This slider locks a meter's plastic mount to a 35 mm rail. Datum: the recess wall beside the rail's upper edge, y away from the rail, z = 0 at the mount's back.

- Rail lip: z 3.6 to 4.6, edge at y -0.3. It must snap in from behind and be held without play.
- Mount: channel 14.4 wide under a deck at z 4.6, ending at y 27.8. Ledges with tops at z 1.5, out to x ±9.2, lie at y 0.1 to 9 and from y 23.9 to the end. Behind the front ledges a wall, y 9 to 11, stops whatever runs on them; from there to y 23.9 it is open below, for fitting.
- Spring: 4 outside, 14 long as fitted, axis z 3.3, pushing toward the rail from y 2.35; 9.6 N locked, 15 N open. Its other end bears on a post of the mount, 4 wide, which hangs from the deck to z 1.5 at y 16.4 to 19.4; a groove in the deck, up to z 5.5, clears the spring.
- Release: a flat screwdriver, levered on the front edge of the case's end wall, at y 30.7, z 33.5.

A tug on the meter puts 110 N on the catch. 100,000 a year; it must stay in the mount by itself.

It slides, snaps and carries load, so acetal suits: low friction, and springy enough for barbs. A straight-pull mould forms all of it.

The catch reaches 2.4 mm past the recess wall. A ramp below lets the rail push it back. Above, a wedge of about 14 degrees meets the lip 0.5 mm before the front stop, so the spring removes the play. 110 N drives the wedge back with 27 N; the spring holds 9.6 N, and friction of about 0.08, both at the lip and on the ledges, holds the rest. Travel is 2.8 mm, which takes the tip 0.4 mm clear of the recess.

Four ears, 2 mm wide, run on the ledges; the lip bears just ahead of them, so the front two pass all of that load to the mount. A trough holds the spring. Two barbs on 1.2 mm arms snap behind the mount's end and form the front stop; they bend 0.7 mm over 7.5 mm, about 2 % strain. The 6 x 2.4 mm eye lies just beyond the case's end wall, so that a blade in it leans on the wall's front edge, its pivot.

CAD program (build123d, mm):

```python
"""Rail latch. A slider with a catch and an eye for a flat blade. Its ears run on the base's ledges, and two barbs snap behind the base's end.
The recess wall, y = 0 in the brief, is at y = 20.65 (RAIL_HIGH) here; x and z are the same."""

from build123d import *

SIDES = (-1, 1)
NOSE_Y = 3
WALL = 2
RIB = 1.2
DRAFT = 1
BASE_Y = (-42.5, 48.5)
BASE_FLOOR = 1.5
RAIL_Z = 4.6
RECESS = 35.3
SLOT_MOUTH = 1.4
RAIL_HIGH = NOSE_Y + RECESS / 2
LATCH_W = 14
SPINE_W = 9.4
EAR = 2
LATCH_Z = (0.3, 3, RAIL_Z - 0.15)
LATCH_Y, HEAD_L, TAIL_END, EYE, REAR_LEDGE = RAIL_HIGH + 0.2, 6, 58, (6, 2.4), 4
CATCH = [(0.4, 0.3), (0.2, 0.3), (-2.4, 2.7), (-2.4, RAIL_Z - SLOT_MOUTH), (0.4, 3.9)]  # (from the recess's wall, height): ramp below, wedge above
SPRING_D = 4
SPRING_Y = 23
SPRING_Z = 3.3


def pad(size, z0, z1, *places, r=0, draft=DRAFT, plane=Plane.XY, mode=Mode.ADD):
    """A drafted boss, round or oblong, of that size at z0 and narrowing toward z1."""
    starts = [plane.from_local_coords((x, y, z0)) for x, y in places or [(0, 0)]]
    with BuildSketch(*[Plane(start, plane.x_dir, plane.z_dir * (z1 - z0)) for start in starts]) as outline:
        if not isinstance(size, tuple):
            Circle(size / 2)
        elif r:
            RectangleRounded(*size, r)
        else:
            Rectangle(*size)
    return extrude(outline.sketch, abs(z1 - z0), taper=draft, mode=mode)


def pocket(*args, **kwargs):
    return pad(*args, **kwargs, mode=Mode.SUBTRACT)


def prism(plane, points, depth, r=0, draft=0, both=False, mode=Mode.ADD):
    """A polygon, extruded from its plane."""
    with BuildSketch(plane) as outline:
        Polygon(*points, align=None)
        if r:
            fillet(outline.vertices(), r)
    return extrude(outline.sketch, depth, dir=plane.z_dir, taper=draft, both=both, mode=mode)


def spring_trough():
    length = TAIL_END - 2 * WALL - EYE[1] - SPRING_Y
    return pocket((SPRING_D + 0.4, length), LATCH_Z[2], SPRING_Z - SPRING_D / 2, (0, SPRING_Y + length / 2), draft=0.5)


bottom, parting, top = LATCH_Z
stop, root, side = BASE_Y[1] - 0.05, TAIL_END - WALL, LATCH_W / 2
barb = [(side - RIB, stop), (side + 0.9, stop), (side + 0.9, stop + 0.5), (side, stop + 2.5), (side, TAIL_END), (0, TAIL_END), (0, root), (side - RIB, root)]
with BuildPart() as latch:
    for z, ear in ((top, top), (bottom, BASE_FLOOR)):
        pad((SPINE_W, root + 1 - LATCH_Y), parting, z, (0, (LATCH_Y + root + 1) / 2), draft=0.5)
        pad((LATCH_W, WALL), parting, z, (0, LATCH_Y + WALL / 2), draft=0.5)
        pad((LATCH_W + 2 * EAR, HEAD_L), parting, ear, (0, LATCH_Y + HEAD_L / 2), draft=0.5)
        pad((LATCH_W + 2 * EAR, REAR_LEDGE), parting, ear, (0, stop - 1.1 - REAR_LEDGE / 2), draft=0.5)
        for s in SIDES:
            prism(Plane.XY.offset(parting), [(s * x, y) for x, y in barb], z - parting)
        pocket(EYE, z, parting, (0, root - EYE[1] / 2), r=0.4, draft=0.5)
    spring_trough()
    prism(Plane.YZ, [(RAIL_HIGH + u, z) for u, z in CATCH], side - 0.2, both=True)

result = latch.part
```
